In a vertical moulding press, the fixed platen and all that hangs on it rest on four supports inside the frame. Design one support; we need 1,200 a year.

- Datum: the axis of an M16 thread in the platen's underside, 31 mm deep. The screw comes from below.
- The frame wall is 15 mm mild steel plate. Its inner face stands 55 mm from that axis, and the platen's edge lies 35 mm from the wall.
- The platen's underside is horizontal and must rest on the support.
- A grease nipple stands 27 mm to one side of the axis, just under the platen. Stay inside that on both sides.
- The four supports carry about 9 kN together. Assume that two diagonal ones may take it all, so 4.5 kN on one.
- Clamp force doesn't pass through here. The frame is painted after it is built.

This is a short cantilever off a plate wall, so a plain block welded to the wall does the job. I cut it from 20 mm S235 plate by laser, which welds readily to the mild steel wall, and drill the one hole.

It is 50 mm wide, which leaves 2 mm to the grease nipple. It reaches 80 mm from the wall, 25 mm past the screw, so the platen bears on both sides of the screw.

The worst case is the platen resting on the tip alone: 4,500 N x 80 mm over 50 x 20²/6 mm³ gives 108 MPa, under half the yield of S235. At 12 mm thick the same load would give 300 MPa and bend it.

The hole is 17.5 mm, the normal clearance for M16, so the platen can shift a little as it is bolted down.

The model, in CadQuery:

```python
"""Platen pad."""

import cadquery as cq

ORIGIN = (0, 0, 0)
SIDES = (-1, 1)
CLEAR = {4: 4.5, 5: 5.5, 6: 6.6, 8: 9, 10: 11, 12: 13.5, 16: 17.5, 20: 22}  # ISO 273


def corners(x, y, z=0):
    return [(u * x, v * y, z) for v in SIDES for u in SIDES]


FRAME_Y = 240
WALL_T = 15
PAD_W, PAD_T = 50, 20
PLATEN_SCREWS = corners(150, 170)

pad = (
    cq.Workplane("XY", origin=(0, -PAD_W / 2, -PAD_T))
    .box(
        PAD_W,
        FRAME_Y - WALL_T - PLATEN_SCREWS[3][1] + PAD_W / 2,
        PAD_T,
        centered=(True, False, False),
    )
    .faces(">Z")
    .workplane(origin=ORIGIN)
    .hole(CLEAR[16])
)

result = pad
```
